Two feelers stand on top of a toy bee's head. We want them as one piece, caught between the left and right halves of the head as these close, so that a child cannot pull one out.

Zero is the head's skin at the middle of the top. The halves form a recess, 15.76 mm across the head and 6.56 mm along it, with round ends and its floor at -2.0 mm. Through that floor goes a slot of 12.16 x 3.76 mm, also with round ends. The floor is about 1.4 mm thick, with free space under it.

The feelers may rise 45 mm above the skin and reach 50 mm to each side. They are the highest point of the toy: it lands on them when it falls, and children bend them and lean over them. Yearly need: 100,000.

Anything stiff on top of the head would snap in a fall or poke a face. TPU bends and springs back, so both feelers and their root are moulded from it in one shot.

The root works like a grommet. A collar of 15.6 x 6.4 mm fills the recess, a waist of 12 x 3.6 mm passes the slot, and a flange as large as the collar sits underneath. The waist is 1.5 mm high for a floor of about 1.4 mm. To pull the piece out, the whole flange would have to fold through the slot.

The stalks taper from nearly 6 mm across at the root to about 3 mm at the elbows, so they bend near the top and stand up by themselves. The feelers thicken again toward round ends, which leaves no sharp tip. One stands out sideways and the other droops, for character.

All centrelines lie in one plane. The mould parts there and needs no slides.

CAD program (CadQuery, mm):

```python
"""Antennae."""

import math

import cadquery as cq

STALKS = [[(-4.3, -1.2, 2.95), (-6.4, 8.9, 2.45), (-9.9, 15.8, 1.9), (-13.3, 20.6, 1.5)], [(4.3, -1.2, 2.95), (6.4, 10.1, 2.65), (9.4, 17.8, 2.1), (13.5, 25.3, 1.6)]]
FEELERS = [[(-18.2, 22.3, 2.0), (-23.4, 22.1, 2.8), (-27.9, 20.2, 3.3)], [(20.0, 20.5, 2.2), (24.9, 14.1, 2.8), (27.3, 6.4, 3.1)]]
ANTENNA_BASE, ANTENNA_NECK, ANTENNA_STEPS = (15.6, 6.4), (12.0, 3.6), (-0.5, -2.0, -3.5, -4.8)


def obround(size, z0, z1):
    """A step of the antennae's root."""
    return cq.Workplane("XY", origin=(0, 0, z0)).slot2D(size[0], size[1], 90).extrude(z1 - z0)


def horn(stations):
    """A round, bent rod through (y, z, radius)."""
    params = [0.0]
    for a, b in zip(stations, stations[1:]):
        params.append(params[-1] + math.dist(a[:2], b[:2]))
    path = cq.Edge.makeSpline([cq.Vector(0, y, z) for y, z, _ in stations], parameters=params)
    rings = []
    for (y, z, r), t in zip(stations, params):
        plane = cq.Plane(origin=(0, y, z), xDir=(1, 0, 0), normal=path.tangentAt(t, mode="parameter"))
        rings.append(cq.Wire.makeCircle(r, cq.Vector(0, 0, 0), cq.Vector(0, 0, 1)).moved(plane.location))
    return cq.Workplane(obj=cq.Solid.makeLoft(rings))


top, seat, under, end = ANTENNA_STEPS
# Collar, neck and flange, caught between the head shells
antennae = (
    obround(ANTENNA_BASE, seat, top)
    .union(obround(ANTENNA_NECK, under, seat))
    .union(obround(ANTENNA_BASE, end, under))
)
for stalk, feeler in zip(STALKS, FEELERS):
    antennae = antennae.union(horn(stalk))
    for y, z, r in (stalk[-1], feeler[-1]):
        ball = cq.Workplane(cq.Plane(origin=(0, y, z), xDir=(0, 0, -1), normal=(1, 0, 0))).sphere(r + 0.12)
        antennae = antennae.union(ball)
    antennae = antennae.union(horn([(*stalk[-1][:2], stalk[-1][2] - 0.1), *feeler]))

result = antennae
```
